This piece closes a toy drone's camera housing from below and carries the electronics, which give off 1.3 W; 50,000 a year are needed. Its seam lies 30 mm above the floor, of which 15 mm must stay free, and meets an upper half with a rounded rim 59 mm long and 30.4 mm wide, from 27 mm in front of the datum to 32 mm behind, plus an open frame reaching 25.2 mm to one side, and 29.2 mm at its screw boss. Centred on the seam are a 1 mm camera board, a 6.4 mm square camera head 18.5 to 22 mm in front with a 4 mm barrel, and a 4.8 mm antenna 19.3 mm toward the frame, whose 0.9 mm lead enters the housing 14.2 mm in front; 1.4 mm screws come down at (-5, -7.5), (23.5, 4.5) and (3, 26.6) mm, and a 3.2 x 5.5 mm socket under the board at (24.4, -6.2) must be reached from below, behind and toward the frame being positive.

A shallow ABS tray does this job. It is 7.0 mm deep, which leaves 23 mm to the floor, and its 1.0 mm wall and drafted ribs come from a mould parted at the rim.

Two posts carry the board at its screws, with their tops 0.5 mm below the seam. Their 1.1 mm holes let the screws form their own thread, and a third boss does the same at the frame. No nuts or inserts are needed.

Ribs stand in front of, beside and behind the camera head, so a push on the lens ends in the housing and not in the board. Half-round seats take the barrel, the antenna and its lead. The antenna's seat is 0.08 mm under size, so it can't rattle.

Four slots, 12 x 1.5 mm, let heat out under the rear of the board. An opening of 3.6 x 5.9 mm leaves 0.2 mm round the socket, so the camera can be unplugged with the housing closed.

CAD program (build123d, mm):

```python
"""Pod bottom."""

import functools
import math
from bisect import bisect
from build123d import *

DRAFT = 1.0
PILOT_D = 1.1
BOSS_D = 3.4
PRESS = 0.08
POD_WALL = 1.0
POD_ROWS = [  # along, half width, height, depth
    (-27, 3.6, 3.0, 2.9),
    (-25, 6.3, 4.5, 4.1),
    (-22, 8.8, 5.8, 5.2),
    (-15, 12.3, 7.8, 6.5),
    (-5, 14.4, 9.5, 7.0),
    (7, 15.2, 10, 7.0),
    (11, 15.2, 10, 6.9),
    (21, 14.3, 9.6, 6.3),
    (27, 12, 8.2, 5.3),
    (30.5, 8.6, 5.6, 3.9),
    (32, 5.4, 3.0, 2.4),
]
POD_FULL, POD_VENTS, POD_VENT_L, POD_VENT_W = 2.3, [5.7 + 4.5 * k for k in range(4)], 12, 1.5
POD_SCREWS = [(-5, -7.5), (23.5, 4.5), (3, 26.6)]
POD_BOSS_D = 5.1
POD_PILOT = -3.95
CAMERA_SOCKET_AT, CAMERA_BOARD_T, BARREL_D = (24.4, -6.2), 1, 4
HEAD_FRONT, HEAD_BACK, HEAD_W = -22, -18.5, 6.4
ANTENNA_Y, ANTENNA_D, ANTENNA_FROM = 19.3, 4.8, -11
ANTENNA_TO = 26.5
COAX_X = -14.2
FRAME_RIBS, FRAME_OUT, FRAME_H, FRAME_DEPTH = [(-7.8, 2.4), (4.3, 3.0), (15.3, 2.4)], 25.2, 8.4, 4.8
FRAME_BAR, FRAME_BLEND = 1.8, 1.4
PITCH = 1.25
LAMP_BODY, CAMERA_BODY, LINK_BODY = ((3.2, 3 + PITCH * (pins - 1), 4.2, 5.7) for pins in (2, 3, 4))  # PicoBlade
DOWN = (Align.CENTER, Align.CENTER, Align.MAX)


def tan(degrees):
    return math.tan(math.radians(degrees))


def between(rows, at):
    """The row at that place, on curves that pass through the given rows and never overshoot them."""
    k = min(max(bisect([r[0] for r in rows], at) - 1, 0), len(rows) - 2)
    rates = [[(v - u) / (b[0] - a[0]) for u, v in zip(a, b)] for a, b in zip(rows, rows[1:])]
    slopes = [rates[0], *([2 * p * q / (p + q) if p * q > 0 else 0 for p, q in zip(a, b)] for a, b in zip(rates, rates[1:])), rates[-1]]
    h = rows[k + 1][0] - rows[k][0]
    t = (at - rows[k][0]) / h
    return [(1 + 2 * t) * (1 - t) ** 2 * a + t * (1 - t) ** 2 * h * p + t * t * (3 - 2 * t) * b + t * t * (t - 1) * h * q
            for a, b, p, q in zip(rows[k], rows[k + 1], slopes[k], slopes[k + 1])]


def inside(rows, at, column, inset):
    """A size of the rows, less a wall that is measured square to the surface."""
    return min(between(rows, at + inset * math.cos(t))[column] - inset * math.sin(t) for t in steps(0, math.pi, 60))


def steps(start, end, count):
    return [start + (end - start) * k / count for k in range(count + 1)]


def arch(x, half, high, full, lean):
    """The section across x of a half shell, closed along the seam. full: 2 is an ellipse, 4 nearly square."""
    fine = []
    for t in steps(0, math.pi, 400):
        rise = round(math.sin(t), 9) ** (2 / full)
        fine.append(Vector(x, (half - tan(lean) * abs(high) * rise) * math.copysign(abs(math.cos(t)) ** (2 / full), math.cos(t)),
                           high * rise))
    run = [0]
    for a, b in zip(fine, fine[1:]):
        run.append(run[-1] + (b - a).length)
    spots = [(bisect(run, s) - 1, s) for s in steps(0, run[-1], 12)[1:-1]]
    points = [fine[0], *(fine[i] + (fine[i + 1] - fine[i]) * ((s - run[i]) / (run[i + 1] - run[i])) for i, s in spots), fine[-1]]
    ways = [Vector(0, -tan(lean), way * math.copysign(1, high)).normalized() * (run[-1] / 12) for way in (1, -1)]
    return Wire([Edge.make_spline(points, ways, parameters=list(range(13)), scale=False), Edge.make_line(points[-1], points[0])])


def post(d, z0, z1, at=(0, 0), draft=DRAFT):
    """A round boss or pin of diameter d at z0, which narrows toward z1; a negative draft widens it."""
    plane = Plane((*at, z0), z_dir=(0, 0, 1 if z1 > z0 else -1))
    if not draft:
        return Solid.make_cylinder(d / 2, abs(z1 - z0), plane)
    return Solid.make_cone(d / 2, d / 2 - abs(z1 - z0) * tan(draft), abs(z1 - z0), plane)


def block(x0, x1, y0, y1, z0, z1, draft=0):
    """A rib or pocket of these sizes at z0, which narrows toward z1; a negative draft widens it."""
    (x0, x1), (y0, y1), less = sorted((x0, x1)), sorted((y0, y1)), abs(z1 - z0) * tan(draft)
    if not draft:
        return Solid.make_box(x1 - x0, y1 - y0, abs(z1 - z0), Plane((x0, y0, min(z0, z1))))
    rings = [Wire.make_polygon([(x0 + e, y0 + e, z), (x1 - e, y0 + e, z), (x1 - e, y1 - e, z), (x0 + e, y1 - e, z)])
             for z, e in ((z0, 0), (z1, less))]
    return Solid.make_loft(rings, ruled=True)


def rod(d, start, end):
    return Solid.make_cylinder(d / 2, (Vector(end) - Vector(start)).length, Plane(start, z_dir=Vector(end) - Vector(start)))


@functools.cache
def pod_body(side, inset):
    """The pod's top (1) or bottom (-1) skin, or the room inside it."""
    x0, x1 = POD_ROWS[0][0] + inset, POD_ROWS[-1][0] - inset
    places = [x0 + (x1 - x0) * (0.3 * t + 0.7 * (1 - math.cos(math.pi * t)) / 2) for t in steps(0, 1, 26)]
    return Solid.make_loft([arch(x, inside(POD_ROWS, x, 1, inset), side * inside(POD_ROWS, x, 2 if side > 0 else 3, inset), POD_FULL, 3)
                            for x in places])


def antenna_frame(side):
    """Half of the frame beside the pod: three ribs, a bar that blends into them and a screw boss with a round end."""
    high = side * (FRAME_H if side > 0 else FRAME_DEPTH)
    with BuildPart() as frame:
        for x, width in FRAME_RIBS:
            with BuildPart():
                add(block(x - width / 2, x + width / 2, 6, FRAME_OUT, 0, high, 2))
                fillet(edges().filter_by(lambda e: abs(e.center().Z - high) < 0.01).sort_by(Axis.Y)[-1], abs(high) - 0.8)
        with BuildSketch():
            with Locations((FRAME_RIBS[0][0], FRAME_OUT - 0.2)):
                Rectangle(FRAME_RIBS[-1][0] - FRAME_RIBS[0][0], FRAME_BAR + FRAME_BLEND, align=(Align.MIN, Align.MAX))
            for (x0, w0), (x1, w1) in zip(FRAME_RIBS, FRAME_RIBS[1:]):
                with Locations((x0 + w0 / 2 - 0.1, FRAME_OUT - 0.2 - FRAME_BAR)):
                    RectangleRounded(x1 - x0 - (w0 + w1) / 2 + 0.2, 4 * FRAME_BLEND, FRAME_BLEND, align=(Align.MIN, Align.MAX),
                                     mode=Mode.SUBTRACT)
        extrude(amount=side * 1.6)
        with BuildPart():
            add(post(POD_BOSS_D + 0.1, 0, 4.6 if side > 0 else POD_PILOT - POD_WALL, POD_SCREWS[2]))
            fillet(edges().sort_by(Axis.Z)[-1 if side > 0 else 0], 0.5 if side > 0 else FRAME_BLEND)
    return frame.part


def pod_seats(grow):
    """The round seats in the pod's seam: for the lens, the antenna and its lead."""
    nose = POD_ROWS[0][0]
    return [rod(BARREL_D + 0.1 + grow, (nose - 1, 0, 0), (nose + 2.5, 0, 0)),
            rod(ANTENNA_D - PRESS + grow, (ANTENNA_FROM, ANTENNA_Y, 0), (ANTENNA_TO, ANTENNA_Y, 0)),
            rod(1.5 + grow, (COAX_X, 10, 0), (COAX_X, 14, 0))]


def pod_half(side):
    """What the pod's halves share: skin, frame, the ribs round the camera head, and the seats of lens and antenna."""
    with BuildPart() as posts:
        for at in POD_SCREWS[:2]:
            add(post(POD_BOSS_D if side > 0 else BOSS_D + 0.4, side * CAMERA_BOARD_T / 2, side * 12, at, -DRAFT))
        if side < 0:
            add(block(HEAD_BACK + 0.1, HEAD_BACK + 1.2, -4, 4, -1.2, -9, -DRAFT))
        add(block(HEAD_FRONT + 1, HEAD_FRONT + 2, -4, 4, side * (HEAD_W / 2 + 0.05), side * 9, -DRAFT))
        for y in (1, -1):
            add(block(HEAD_FRONT - 1.25, HEAD_FRONT - 0.15, y * (BARREL_D / 2 + 0.2), y * 9, side * 0.2, side * 9, -DRAFT))
            add(block(HEAD_FRONT - 0.5, HEAD_BACK - 0.8, y * (HEAD_W / 2 + 0.15), y * (HEAD_W / 2 + 1.25), side * 1.2, side * 9, -DRAFT))
        add(pod_body(side, POD_WALL / 2), mode=Mode.INTERSECT)
    with BuildPart() as half:
        add(pod_body(side, 0))
        add(antenna_frame(side))
        add(pod_body(side, POD_WALL), mode=Mode.SUBTRACT)
        add(posts.part)
        add(pod_seats(0), mode=Mode.SUBTRACT)
    return half.part


with BuildPart() as bottom:
    add(pod_half(-1))
    with BuildSketch(Plane.XY.offset(-4)):
        with Locations([(x, 0) for x in POD_VENTS]):
            SlotOverall(POD_VENT_L, POD_VENT_W, rotation=90)
    extrude(amount=-4, mode=Mode.SUBTRACT)
    with Locations((*CAMERA_SOCKET_AT, -1)):
        Box(CAMERA_BODY[0] + 0.4, CAMERA_BODY[1] + 0.4, 7, align=DOWN, mode=Mode.SUBTRACT)
    add([post(PILOT_D, 0, POD_PILOT, at, 0) for at in POD_SCREWS], mode=Mode.SUBTRACT)

result = bottom.part
```
